Carries the rear bearings of a motor spindle and joins its body to the manifold. Datum: the body's rear face, plus rearward; angles from the socket.

- Body: 80 mm outside, 64 mm bore, free for 19.2 mm ahead of the datum. Manifold: face at +8 mm, 62 mm bore. Both joints keep water out.
- Bearing sleeve: 42.985 mm outside, from −7.5 to +19 mm, sliding 0.5 mm either way. Six springs, 5 mm across and 9.5 mm long, push it rearward from a 37 mm circle with 150 N in all.
- A 23 mm shaft turns through the middle.
- 2 mm pins stop the sleeve (32.5 mm circle) and the cooling jacket ahead (60 mm circle) from turning, both at 0°.
- On a 72 mm circle: water at ±33°, air at 0°, M4 screws at ±50, ±100 and ±150°, a 3 mm dowel at 16°.
- On a 51 mm circle: motor leads at 165°, thermistor leads at −165°, M3 threads at ±90°, an M4 earth thread at 0°.
- 1,500 a year.

The sleeve creeps in its bore each time the shaft warms, so the bore must be hard as well as rustproof. That points to stainless 420, turned, drilled, hardened and ground.

The bore is 43 mm, 0.015 mm over the sleeve. The front spigot has the same play in the body, so the rear bearings line up with the front ones. The rear spigot is 61.9 mm, loose in the manifold, which therefore cannot pull the seat off centre.

An 8 mm flange is pinched between body and manifold. Water and air cross it in 4 mm holes, with a 0.75 mm deep O-ring recess on both faces. A further O-ring groove on each spigot keeps a weep at these holes away from the motor.

An 11 mm wall closes the front, with a 25 mm hole for the shaft. Its six 5.3 mm pockets are 9 mm deep and hold the springs upright over nearly their whole length.

The model, in CadQuery:

```python
"""Rear seat. Its front face is at z = 0, 19 mm ahead of the body's rear face; plus z is rearward.

Sizes in _Z are places along the whole spindle, where the body's rear face is at 189.
"""

from math import cos, radians, sin
import cadquery as cq

EDGE = 0.3
CLOSE = 0.015
SLIP = 0.05
M3 = (3, 0.5)
M4 = (4, 0.7)
M4_CLEAR = 4.5
SEAL_DEPTH = 1.15
SEAL_W = 2
SIX = range(30, 360, 60)
BODY_D = 80
FLANGE_Z = 189
MANIFOLD_Z = 197
WALL_CIRCLE = 72
PASSAGE_D = 4
INLET = 33
OUTLET = -33
PASSAGES, SEAL_SINK_D, SEAL_SINK = (0, INLET, OUTLET), 6.6, 0.75
DOWEL_D = 3
DOWEL_ANGLE = 16
DOWEL_HOLE = DOWEL_D + SLIP
BOLTS = (50, 100, 150, -50, -100, -150)
CAVITY_D = 62
REAR = (20, 37, 9, 26)  # 71904, in tandem, sprung rearward
REAR_Z = 184
REAR_GAP = 6
REAR_ROWS = (REAR_Z, REAR_Z + REAR[2] + REAR_GAP)
LOCKNUT_Z = REAR_ROWS[1] + REAR[2]
REAR_COLLAR_D = 25
SEAT_Z, SLEEVE_Z, SLEEVE_D, FLOAT = 170, 181.5, 43, 0.5  # the sleeve can float either way as the shaft warms and cools
SEAT_WALL, SEAT_END = SLEEVE_Z - FLOAT - SEAT_Z, LOCKNUT_Z + 0.2
SEAT_L = SEAT_END - SEAT_Z
KEY_D = 2
KEY_L = 12
JACKET_KEY, SLEEVE_KEY = (60, [0]), (32.5, [0])  # circle, angle
JACKET_KEY_OUT = 2.5
FLANGE_AT = (FLANGE_Z - SEAT_Z, MANIFOLD_Z - SEAT_Z)
PRELOAD_CIRCLE = 37
POCKET_D = 5.3
POCKET_AT = 2
LEAD_CIRCLE, LEAD_D, LEAD_ANGLE, SENSOR_ANGLE, EARTH_ANGLE, SEAT_TAP = 51, 5.5, 165, -165, 0, 9
CARRIER_SCREWS = (90, -90)
JACKET_D = 64
SPIGOT_SEALS = ((JACKET_D, FLANGE_AT[0] - 5), (CAVITY_D, FLANGE_AT[1] + 5))  # bore, place: they turn a weep at the ports outward


def groove(root, mouth, middle, width):
    return (
        cq.Workplane("XY", origin=(0, 0, middle - width / 2))
        .circle(mouth / 2)
        .circle(root / 2)
        .extrude(width)
    )


def polar(circle, angles):
    return [(circle / 2 * cos(radians(a)), circle / 2 * sin(radians(a))) for a in angles]


def drilled(circle, angles, z, d, depth):
    """Holes on a circle, from z; a negative depth goes down."""
    return (
        cq.Workplane("XY", origin=(0, 0, z))
        .pushPoints(polar(circle, angles))
        .circle(d / 2)
        .extrude(depth)
    )


def core(thread):
    """Tap drill."""
    return round((thread[0] - thread[1]) * 20) / 20


def tapped(circle, angles, z, thread, depth):
    """Threaded holes going down from z."""
    return drilled(circle, angles, z, thread[0], -depth).union(
        drilled(circle, angles, z, core(thread), -(depth + 3 * thread[1]))
    )


front, back = FLANGE_AT
seat = (
    cq.Workplane("XY")
    .circle((JACKET_D - CLOSE) / 2)
    .extrude(front)
    .faces(">Z")
    .workplane()
    .circle(BODY_D / 2)
    .extrude(back - front)
    .faces(">Z")
    .workplane()
    .circle(CAVITY_D / 2 - SLIP)
    .extrude(SEAT_L - back)
    .faces("<Z")
    .edges()
    .chamfer(EDGE)
    .edges(cq.selectors.RadiusNthSelector(-1))
    .edges("<Z")
    .chamfer(EDGE)
    .faces(">Z")
    .workplane()
    .cboreHole(REAR_COLLAR_D, SLEEVE_D, SEAT_L - SEAT_WALL)
    .faces(">Z")
    .edges()
    .chamfer(EDGE)
)
for d, z in SPIGOT_SEALS:
    seat = seat.cut(groove(d - 2 * SEAL_DEPTH, d, z, SEAL_W))

result = (
    seat
    .cut(drilled(WALL_CIRCLE, BOLTS, front, M4_CLEAR, back - front))
    .cut(drilled(WALL_CIRCLE, [DOWEL_ANGLE], front, DOWEL_HOLE, back - front))
    .cut(drilled(*JACKET_KEY, 0, KEY_D, KEY_L - JACKET_KEY_OUT))
    .cut(drilled(*SLEEVE_KEY, 0, KEY_D, SEAT_WALL))
    .cut(drilled(WALL_CIRCLE, PASSAGES, front, PASSAGE_D, back - front))
    .cut(drilled(WALL_CIRCLE, PASSAGES, front, SEAL_SINK_D, SEAL_SINK))
    .cut(drilled(WALL_CIRCLE, PASSAGES, back, SEAL_SINK_D, -SEAL_SINK))
    .cut(drilled(PRELOAD_CIRCLE, SIX, SEAT_WALL, POCKET_D, POCKET_AT - SEAT_WALL))
    .cut(drilled(LEAD_CIRCLE, [LEAD_ANGLE, SENSOR_ANGLE], 0, LEAD_D, SEAT_L))
    .cut(tapped(LEAD_CIRCLE, CARRIER_SCREWS, SEAT_L, M3, SEAT_TAP))
    .cut(tapped(LEAD_CIRCLE, [EARTH_ANGLE], SEAT_L, M4, SEAT_TAP))
)
```
